The foam body of a survey drone ends at each side in a flat face, next to a removable boom. A rib must close that face and hold two carbon tubes in place. One shape for both sides; 600 a year.

Positions run aft from the front of the section; heights are from its chord plane.

- Body section: 459 mm long, about 25 mm above the plane and 26 below.
- Main spar: 15.9 mm, at 244. It presses up with 90 N in a 4 g pull-up.
- Cross tube: 15.9 mm, at 126. The distance between the tubes may be 0.6 mm out.
- Two rubber lead grommets, 19 x 10 mm outside, 3 mm thick, at 84 and 289, centred 12.5 below.
- A radio unit 40 mm wide and 12 high slides in at 185, on a seat 5 below.
- Dew and dust.

Everything here is a flat outline with holes, so I cut it from 3 mm plywood by laser and paint it against the dew. Plywood glues well to foam, and 3 mm matches the grommets.

The spar alone locates the rib, in a round 16.2 mm hole. Its 90 N bears on 16 x 3 mm, about 2 MPa. A second round hole would fight any error between the tubes, so the cross tube gets a slot: 17.4 mm along the chord and 16.2 mm high. It holds the tube's height and leaves 1.5 mm of play fore and aft.

The radio's window is 44 x 14 mm, which leaves 2 mm at each side of the unit and above it, and starts at the height of its seat. Left open, it would let in dew and dust through 44 x 14 mm, so each rib gets a 60 x 30 mm piece of weatherproof plastic tape over the window from outside, once the unit is in. The tape has 8 mm of painted plywood to stick to all round. The grommets are glued into openings of their own outline. As the sheet has no front or back, the same rib fits the other side.

CAD program (CadQuery, mm):

```python
"""Body rib. x runs aft from the drone's nose, so the front of the section is at x = 246; y is the height above the chord plane."""

import math
import cadquery as cq

EDGE = 1.6  # half of a foam trailing edge
BODY_EDGE = 3.5  # half of the body's thicker trailing edge
BODY_ROWS = [(0, 0, 790, 73, 57, 1.1, 0.9, 35), (12, 1, 790, 73, 57, 1.1, 0.9, 33), (24, 4, 790, 72, 56, 1.1, 0.9, 25), (36, 8, 781, 70, 54, 1.1, 0.9, 12),
             (50, 16, 764, 67, 51, 1.1, 0.9, 4), (75, 44, 741, 60, 44, 1.2, 0.9, BODY_EDGE), (100, 108, 723, 45, 35, 1.25, 0.9, BODY_EDGE),
             (125, 176, 711, 31, 28, 1.3, 0.9, BODY_EDGE), (152, 218, 706, 25, 25, 1.3, 0.9, BODY_EDGE), (180, 246, 705, 24, 25, 1.3, 0.9, BODY_EDGE)]
SHELF_Z = -5
SHOULDER_X = 431
SHOULDER_PORT = (44, 14)  # taped over from outside once the radio is in
LEAD_X = (330, 535)
GROMMET_WALL = 1.5
LEAD_SLOT, SLOT_Z = (16, 7), -12.5  # passes a controller's plug
SPAR_X = 490
CROSS_X = 372
SPAR_D = 16
THICK_PLY = 3
PITCH_PLAY = 1.4  # the ribs' slots take up this much error between spar and cross tube


def height(t, depth, fall, edge=EDGE):
    """One side of an aerofoil at the fraction t of its chord; a thick edge swells toward the tail."""
    crest = 1 / (1 + 2 * fall)
    return depth * math.sqrt(t / crest) * ((1 - t) / (1 - crest)) ** fall + min(edge, EDGE) * math.sqrt(t) + max(edge - EDGE, 0) * t ** 4


def foil(plane, nose, tail, up, down, fall_up=1.1, fall_down=1.1, edge=EDGE):
    """An aerofoil section on a plane."""
    steps = [(k / 12) ** 2 for k in range(13)]
    line = [(t, height(t, up, fall_up, edge)) for t in steps[::-1]] + [(t, -height(t, down, fall_down, edge)) for t in steps[1:]]
    points = [(nose + (tail - nose) * t, h) for t, h in line]
    return cq.Workplane(plane).spline(points, parameters=list(range(len(points)))).close()


def root_rib(row, thickness, across):
    """The spar locates it; the cross tube, which is so much across, passes a slot with play along the chord."""
    slot = (
        cq.Workplane("XY")
        .pushPoints([(CROSS_X, 0)])
        .slot2D(across + PITCH_PLAY, across + 0.2)
        .extrude(thickness)
    )
    return foil("XY", *row[1:]).extrude(thickness).cut(slot)


spar_hole = cq.Workplane("XY").pushPoints([(SPAR_X, 0)]).circle((SPAR_D + 0.2) / 2).extrude(THICK_PLY)

lead_slots = (
    cq.Workplane("XY")
    .pushPoints([(x, SLOT_Z) for x in LEAD_X])
    .rect(*(size + 2 * GROMMET_WALL for size in LEAD_SLOT))
    .extrude(THICK_PLY)
    .edges("|Z")
    .fillet(1 + GROMMET_WALL)
)

shoulder_port = (
    cq.Workplane("XY")
    .pushPoints([(SHOULDER_X, SHELF_Z + SHOULDER_PORT[1] / 2)])
    .rect(*SHOULDER_PORT)
    .extrude(THICK_PLY)
    .edges("|Z")
    .fillet(1)
)

result = root_rib(BODY_ROWS[-1], THICK_PLY, SPAR_D).cut(spar_hole).cut(lead_slots).cut(shoulder_port)
```
